Body of a desk-top robot, open at the front. Datum: waist axis at the underside; x sideways, y back, z up; mm.

- Floor plate: 98.8 wide, y -18.8 to 19, 14 thick, front corners bevelled by 6; M3 threads in its back at x ±28 and ±40, z 7. It carries the body.
- Two servo mounts on the back wall, whose inner face is at y 19: feet 24 wide, 58 high, centred at x ±23, z 139; M3 threads at z 124 and 154. Shafts leave sideways at y 0, z 149, with 21 discs.
- Front panel: 91 x 175, face at y -22. Its four posts, 9 across, reach the back wall at x 0, z 165 and 118, and x ±37, z 47, with M3 threads.
- Circuit board: holes at x ±36, z 63 and 103.
- Neck: 16 square; foot 61 long, 4 deep, 8 at the middle; 14 tenon below; screws at x ±25.
- Cables to tie at x -26, y 0, z 35.
- Loads: 100 N down on the neck, 32 N up on it when the robot is lifted by its head, 0.94 N m per servo, and a 15 N sideways knock on a fist, 85 in front of the shaft and 114 below it.
- One a year.

Everything fastens to the back wall or the roof, so the shell is one PLA box, printed on its back with the opening up. It measures 104 x 43 x 181 mm. The sides are 2.4 mm thick, and the back is 3 mm to take countersunk screws.

Toward the front the room narrows at 45 degrees to a rim behind the panel's edge, which needs no support. The 22 mm shoulder openings are peaked for the same reason.

Ledges above the floor plate rest on it and pass the weight down, so the four rear screws needn't carry it. When the robot is lifted by its head, though, it hangs on them with up to 32 N, or 8 N each across the screw. It hangs 19 mm in front of the back wall, so the plate also pries about its lower edge, 7 mm below the screws: 32 x 19 / 7 = 87 N, or 22 N of pull on each, which is little for an M3 screw in its insert. Low rims locate the servo mounts. The panel's posts enter 10 mm sockets, loose enough for the scatter between two prints.

The roof is 10 mm thick over the middle 68 mm. That gives depth for the neck's recess, its tenon and two M3 inserts. Four standoffs carry the board, and a slotted lug takes the cable tie.

The model, in CadQuery:

```python
"""Torso shell."""

import math
import cadquery as cq

PLAY = 0.2  # a side, where one print pushes into another
LEAD = 0.5  # lead-in chamfer
WALL = 2.4
BOSS_D = 9
M3_CLEAR = 3.4
SINK_D = 6.72
M3_COARSE = 3.6  # ISO 273 coarse clearance, for screws that stand far apart
INSERT_D = 4
INSERT_HOLE = 6.5
INSERT_LEAD = 0.3
SERVO_OFFSET = 10  # shaft to the middle of the case
EAR_Z = 26.6
SERVO_POCKET = 41
POST_T = 8.5
HORN_TOP = 47.6
PLATE_T, PLATE_BEVEL, PLATE_SCREW_XS, LEDGE_X, LEDGE_H = 14, 6, (28, 40), 40, 3
TORSO_W, TORSO_D, TORSO_H, TORSO_R = 104, 44, 181, 8
BACK_T, ROOF_T, ROOF_W = 3, 10, 68
BACK_Y = TORSO_D / 2 - BACK_T
ROOM_W, ROOM_R = TORSO_W - 2 * WALL, TORSO_R - WALL
LAP_W, RIM_T = 2, 2.5  # the chest panel's face laps over the shell's rim
TORSO_TIE = (-26, 0, 35)  # where the leads are tied above the waist
TIE_W, TIE_T, TIED_W, TIED_D, LUG_T, LUG_H = 2.5, 1, 6.2, 7.2, 5, 9  # cable tie, the bundle in it and its lug
SHOULDER_Z, SHOULDER_GAP, SHOULDER_HOLE = 149, 3, 22
CRADLE_L = SERVO_POCKET + 2 * POST_T
CRADLE_W = 24
CRADLE_SCREW_X = 15
NEST_W, NEST_H = 1.6, 1.6  # rim that locates a shoulder cradle
PANEL_W = 91
PANEL_H = 175
PANEL_PROUD = 1
PANEL_POSTS = [(0, 165), (0, 118), (-37, 47), (37, 47)]
SOCKET_D, SOCKET_H = 10, 3  # sockets on the back wall lead the posts to their screws, with room for two prints' scatter over 124
NECK_W = 16
NECK_FOOT_L, NECK_SCREW_X = 61, 25
NECK_FOOT_T, NECK_ROOT_T, NECK_KNEE_X = 4, 8, 20  # the foot deepens toward the neck
TENON_W = 14
TENON_BEVEL = 3.5
HORN_SUNK = 1
FLANGE_X = TORSO_W / 2 + SHOULDER_GAP
SERVO_X = FLANGE_X + HORN_SUNK - HORN_TOP
STANDOFF_H = 5
CONTROL_Z = 83
CONTROL_HOLES = [(x, y) for x in (-36, 36) for y in (-20, 20)]
SIDES = (-1, 1)

# places on the back wall, as (x, z)
PLATE_SCREWS = [(a * x, PLATE_T / 2) for a in SIDES for x in PLATE_SCREW_XS]
CRADLES = [(a * (SERVO_X + EAR_Z - CRADLE_W / 2), SHOULDER_Z - SERVO_OFFSET) for a in SIDES]
CRADLE_SCREWS = [(x, z + b * CRADLE_SCREW_X) for x, z in CRADLES for b in SIDES]
ROOF_INSERTS = [(a * NECK_SCREW_X, 0) for a in SIDES]


def rounded_rect(w, bottom, top, r):
    return (
        cq.Sketch()
        .push([(0, (top + bottom) / 2)])
        .rect(w, top - bottom)
        .reset()
        .vertices()
        .fillet(r)
    )


def tie_lug(wall):
    """The blade that a cable tie goes through, beside a bundle that lies so far from the wall"""
    tip = -TIED_D / 2
    return (
        cq.Workplane("YZ", origin=(-TIED_W / 2, 0, 0))
        .polyline([(tip, -LUG_H / 2), (wall, -LUG_H / 2), (wall, LUG_H / 2), (tip, LUG_H / 2)])
        .close()
        .moveTo((TIED_D + TIE_T) / 2, 0)
        .rect(TIE_T + 1, TIE_W + 1)
        .extrude(-LUG_T)
    )


def peaked_hole(plane, d):
    """A lying hole whose roof rises at 45 degrees to a short bridge, so that it prints without support."""
    touch, roof = d / math.sqrt(8), (d + LEAD) / 2
    bridge = 2 * touch - roof
    return (
        cq.Workplane(plane)
        .moveTo(-touch, touch)
        .threePointArc((0, -d / 2), (touch, touch))
        .lineTo(bridge, roof)
        .lineTo(-bridge, roof)
        .close()
        .extrude(TORSO_W, both=True)
    )


def tenon(play):
    """The eight-sided lower tenon of the neck, flush with the neck's back"""
    return (
        cq.Workplane(origin=(0, (NECK_W - TENON_W) / 2, 0))
        .rect(TENON_W + 2 * play, TENON_W + 2 * play)
        .extrude(-ROOF_T)
        .edges("|Z")
        .chamfer(TENON_BEVEL + play / 2)
    )


def neck_foot(play):
    """The neck's foot, or with play its recess; the front is bevelled so that the recess prints without support"""
    half, end, root = NECK_W / 2 + play, NECK_FOOT_L / 2 + play, NECK_ROOT_T + play
    underside = [(half, -root), (NECK_KNEE_X + 2 * play, -NECK_FOOT_T), (end, -NECK_FOOT_T), (end, 0)]
    side = (
        cq.Workplane("XZ")
        .polyline(underside + [(-x, z) for x, z in reversed(underside)])
        .close()
        .extrude(NECK_W, both=True)
    )
    return (
        cq.Workplane("YZ")
        .polyline([(-half - LEAD, 0), (root - half - LEAD, -root), (half, -root), (half, 0)])
        .close()
        .extrude(end, both=True)
        .intersect(side)
    )


def rounded_block(w, front, back, bottom, top, r):
    """A block with edges of radius r; at the back, which lies on the printer's bed, they run out at 45 degrees"""
    run_out = r * (2 - math.sqrt(2))
    return (
        cq.Workplane("XZ", origin=(0, back, 0))
        .placeSketch(rounded_rect(w, bottom, top, r + LEAD))
        .extrude(back - front)
        .edges(">Y")
        .chamfer(run_out)
        .edges()
        .filter(lambda e: abs(e.Center().y - (back - run_out)) < 0.01)
        .fillet(r)
        .edges("<Y")
        .fillet(r)
    )


front = -TORSO_D / 2 + PANEL_PROUD
mouth_w, mouth_top = PANEL_W - 2 * (LAP_W - PLAY), PANEL_H - LAP_W + PLAY
haunch = front + RIM_T + (ROOM_W - mouth_w) / 2
below = -2 * TORSO_R

# the room narrows at 45 degrees to the chest opening
wide = rounded_rect(ROOM_W, below, TORSO_H - WALL, ROOM_R + LEAD)
mouth = rounded_rect(mouth_w, below, mouth_top, 1)
narrowing = (
    cq.Workplane("XZ", origin=(0, haunch, 0))
    .placeSketch(wide, mouth.moved(cq.Location((0, 0, haunch - front - RIM_T))))
    .loft()
)
opening = cq.Workplane("XZ", origin=(0, front + RIM_T, 0)).placeSketch(mouth).extrude(TORSO_R)
roof = cq.Workplane(origin=(0, front + RIM_T, TORSO_H - ROOF_T)).box(
    ROOF_W, TORSO_D, ROOF_T, centered=(True, False, False)
)
ledges = (
    cq.Workplane(origin=(0, front + RIM_T, LEDGE_H + PLATE_T - TORSO_D))
    .pushPoints([(a * (LEDGE_X + TORSO_R), 0) for a in SIDES])
    .box(2 * TORSO_R, TORSO_D, TORSO_D, centered=(True, False, False))
)
room = (
    cq.Workplane("XZ", origin=(0, haunch, 0))
    .placeSketch(wide)
    .extrude(haunch - BACK_Y)
    .edges(">Y")
    .fillet(ROOM_R)
    .union(narrowing)
    .union(opening)
    .cut(roof)
    .cut(ledges)
)

shell = (
    rounded_block(TORSO_W, front, TORSO_D / 2, below, TORSO_H, TORSO_R)
    .intersect(cq.Workplane().box(2 * TORSO_W, 2 * TORSO_D, 2 * TORSO_H, centered=(True, True, False)))
    .cut(room)
)

# socket for the waist plate; the front corners are bevelled to print without support
plate_socket = (
    cq.Workplane()
    .rect(ROOM_W, 2 * BACK_Y)
    .extrude(PLATE_T)
    .edges("|Z and <Y")
    .chamfer(PLATE_BEVEL)
    .edges("|Z and >Y")
    .fillet(ROOM_R)
)
shell = shell.cut(plate_socket)

# shoulder openings, peaked to print without support
shoulder = cq.Plane(origin=(0, 0, SHOULDER_Z), xDir=(0, 0, 1), normal=(1, 0, 0))
shell = shell.cut(peaked_hole(shoulder, SHOULDER_HOLE))

# nests of the shoulder cradles and standoffs of the controller
nests = (
    cq.Workplane("XZ", origin=(0, BACK_Y, 0))
    .pushPoints(CRADLES)
    .rect(CRADLE_W + 2 * (PLAY + NEST_W), CRADLE_L + 2 * (PLAY + NEST_W))
    .rect(CRADLE_W + 2 * PLAY, CRADLE_L + 2 * PLAY)
    .extrude(NEST_H)
)
standoffs = (
    cq.Workplane("XZ", origin=(0, BACK_Y, CONTROL_Z))
    .pushPoints(CONTROL_HOLES)
    .circle(BOSS_D / 2 - LEAD)
    .extrude(STANDOFF_H)
)
shell = (
    shell.union(nests)
    .union(standoffs)
    .copyWorkplane(cq.Workplane("XZ", origin=(0, BACK_Y - STANDOFF_H, CONTROL_Z)))
    .pushPoints(CONTROL_HOLES)
    .cskHole(INSERT_D, INSERT_D + 2 * INSERT_LEAD, 90, INSERT_HOLE)
)

# sockets for the chest's posts, and the lug that the leads are tied to
sockets = (
    cq.Workplane("XZ", origin=(0, BACK_Y, 0))
    .pushPoints(PANEL_POSTS)
    .circle(SOCKET_D / 2 + NEST_W)
    .circle(SOCKET_D / 2)
    .extrude(SOCKET_H)
    .faces("<Y")
    .edges(cq.selectors.RadiusNthSelector(0))
    .chamfer(LEAD)
)
back = cq.Workplane(cq.Plane(origin=(0, TORSO_D / 2, 0), xDir=(-1, 0, 0), normal=(0, 1, 0)))
shell = (
    shell.union(sockets)
    .copyWorkplane(back)
    .pushPoints(PANEL_POSTS)
    .cskHole(M3_COARSE, SINK_D, 90, BACK_T)
    .copyWorkplane(back)
    .pushPoints(CRADLE_SCREWS + PLATE_SCREWS)
    .cskHole(M3_CLEAR, SINK_D, 90, BACK_T)
    .union(tie_lug(BACK_Y - TORSO_TIE[1]).translate(TORSO_TIE))
)

# recess for the neck's foot, and socket for its lower tenon
shell = (
    shell.cut(neck_foot(PLAY).translate((0, 0, TORSO_H)))
    .cut(tenon(PLAY).translate((0, 0, TORSO_H)))
    .copyWorkplane(cq.Workplane(origin=(0, 0, TORSO_H - NECK_FOOT_T)))
    .pushPoints(ROOF_INSERTS)
    .cskHole(INSERT_D, INSERT_D + 2 * INSERT_LEAD, 90, ROOF_T)
)

result = shell
```
